At each end of its sweep, a sprinkler head has to flip a switch against a fixed tab. Design the lever that feels the tab.

It turns on a 6 mm acetal post, 35 mm from the head's axis. Heights are from the lever's underside. Below it, from −3.1 to −6.1, is an acetal plate with a window, open from 6.8 to 13 mm from the post on the side of the head's axis. The window stops a 4.5 mm thick part at 25 degrees each way. Between this plate and the lever, an acetal pawl turns on the same post and carries the lever. It is 3 mm thick and 11 mm across its hub, its top is at −0.1, and its arm reaches out on the spring's side. The tabs, also acetal, stand 22 to 28.5 mm from the head's axis, from −7.6 down to −26.6. A retaining washer lies 5.1 mm up.

A spring of 0.6 mm wire pushes 8 mm from the post, square to the window's middle line (seen from above, a quarter turn clockwise from the window), and snaps the lever over. The turning effort is a few N·mm. It works wet, about 1,600 flips an hour; 100,000 pieces a year.

Post, pawl, plate and tabs are all acetal. Nylon wears better against acetal than acetal does against itself, and it is tough enough for a thin finger, so the lever is PA6, moulded flat.

A 3 mm plate joins three points: a 6.2 mm bore for the post, an eye of 1 mm for the spring at 8 mm, and the finger at 10 mm. The hub is raised to 4.9 mm, just under the washer. The longer bore keeps the lever from rocking on its post.

The finger hangs through the window, 25 mm from the head's axis and so in the middle of the tabs. It is 4.6 mm thick at the root and tapers to 3.0 at its end, 38 mm down. The taper releases it from the mould. It also means that the tab's top edge touches first, only 7.6 mm below the plate, where the push tilts the lever least.

CAD program (CadQuery, mm):

```python
"""Trip lever."""

import cadquery as cq

PLAY = 0.1  # a side, between mouldings that slip together
BOSS_D = 6
TRIP_T = 3
FINGER_R, FINGER_D, FINGER_L, FINGER_DRAFT = 10, 4.6, 38, 1.2
LEVER_EYE = 8
EYE_D = 1

LEVER_HUB_H = TRIP_T + 1.9

lever = (
    cq.Workplane("XY")
    .circle(5.5)
    .extrude(TRIP_T)
    .moveTo(-FINGER_R / 2, 0)
    .slot2D(FINGER_R + 6, 6)
    .extrude(TRIP_T)
    .moveTo(0, LEVER_EYE / 2)
    .slot2D(LEVER_EYE + 5, 5, 90)
    .extrude(TRIP_T)
    .moveTo(0, 0)
    .circle(BOSS_D / 2 + PLAY)
    .moveTo(0, LEVER_EYE)
    .circle(EYE_D / 2)
    .cutBlind(TRIP_T)
)

hub_plane = cq.Workplane("XY", origin=(0, 0, TRIP_T))
hub_bore = hub_plane.circle(BOSS_D / 2 + PLAY).extrude(LEVER_HUB_H - TRIP_T, taper=-2)
hub = hub_plane.circle((BOSS_D + 3.4) / 2).extrude(LEVER_HUB_H - TRIP_T, taper=2).cut(hub_bore)

finger = (
    cq.Workplane("XY", origin=(-FINGER_R, 0, 0))
    .workplane(invert=True)
    .circle(FINGER_D / 2)
    .extrude(FINGER_L, taper=FINGER_DRAFT)
    .faces("<Z")
    .edges()
    .fillet(1)
)

result = lever.union(hub).union(finger)
```
